A beetle-shaped walking robot carries its big front horn on this stalk, which grips the front edge of a 3 mm deck on the centre plane, at a notch 3 mm deep and 3.25 mm wide. Measured from the top of that edge, the stalk should dip forward, then rise at 53° and end 55 mm ahead and 26 mm up, where it holds a thin blade: over the last 11 mm a clip and the blade's tab, 1.5 mm together, lie flush under a 3 mm wide strip. The free room reaches 8.5 mm back from the edge above the deck and 7.8 mm back below it. When the robot walks into a book, 0.6 N pushes back on the blade, 52 mm above the deck. The yearly need is 50.

The whole stalk lies in the centre plane, so it is one laser-cut piece of 3 mm plywood.

It joins the deck as a bridle. The stalk enters the deck's notch, and its own slot, 4.5 mm deep and 3.25 mm high, takes the deck between two jaws. Glue holds it, and the jaws resist the nodding load. They reach 7.5 mm behind the edge, just inside the free room.

The neck is 7 mm deep and the rising arm 5 mm. A step of 1.5 mm in the arm's last 11 mm sinks the clip and tab flush.

The push gives 0.6 x 62/(3 x 7²/6) = 1.5 MPa in the neck. At the step, where 3.5 mm remains, it gives 0.6 x 36.5/6.1 = 3.6 MPa. Both are low for plywood.

CAD program (OpenSCAD, mm):

```openscad
// Horn stalk, drawn flat: x points back and y up, from the elbow in its top edge. The top of the deck's front edge is at x = 30.5, y = 6.5.

$fn = 96;
eps = 0.01;

PLY = 3;  // frame, feet, horn stalk and each leg pair's inner layer
CARD = 0.3;
PLAY = 0.25;  // a tab in its slot
LEAD_IN = 0.4;  // chamfer on tabs, tenons and pockets
DECK_Z = 38;  // top face
DECK_L = 144;
ELBOW = [-102.5, 31.5];
STALK_RISE = 53;
STALK_W = 7;
ARM_W = 5;
STALK_REACH = 41;
// joint with the deck
BRIDLE = 3;
JAW_OUT = 5;
JAW_IN = 7.5;
JAW_H = 6;
STEP_AT = 30;
CLIP_T = 1.2;
STEP = CLIP_T + CARD;

edge = -DECK_L / 2 - ELBOW[0];
deck = DECK_Z - ELBOW[1];
knuckle = (ARM_W * cos(STALK_RISE) - STALK_W) / sin(STALK_RISE);

// A point given along the arm's top edge and above it.
function on_arm(along, above) = [
    above * sin(STALK_RISE) - along * cos(STALK_RISE),
    along * sin(STALK_RISE) + above * cos(STALK_RISE)
];

arm = [
    on_arm(0, 0),
    on_arm(STEP_AT, 0),
    on_arm(STEP_AT, -STEP),
    on_arm(STALK_REACH, -STEP),
    on_arm(STALK_REACH, -ARM_W),
    on_arm(knuckle, -ARM_W)
];
root = [
    [edge, -STALK_W],
    [edge + JAW_IN, deck - PLY - JAW_H],
    [edge + JAW_IN, deck + JAW_H],
    [edge, deck + JAW_H],
    [edge - JAW_OUT, 0]
];

// Slot for the deck, flared at its mouth.
module bridle_slot() {
    depth = JAW_IN - BRIDLE;
    h = (PLY + PLAY) / 2;
    translate([edge + BRIDLE, deck - PLY / 2])
        polygon([
            [0, -h],
            [depth - LEAD_IN, -h],
            [depth + eps, -h - LEAD_IN - eps],
            [depth + eps, h + LEAD_IN + eps],
            [depth - LEAD_IN, h],
            [0, h]
        ]);
}

module stalk() {
    linear_extrude(height = PLY)
        difference() {
            polygon(concat(arm, root));
            bridle_slot();
        }
}

stalk();
```
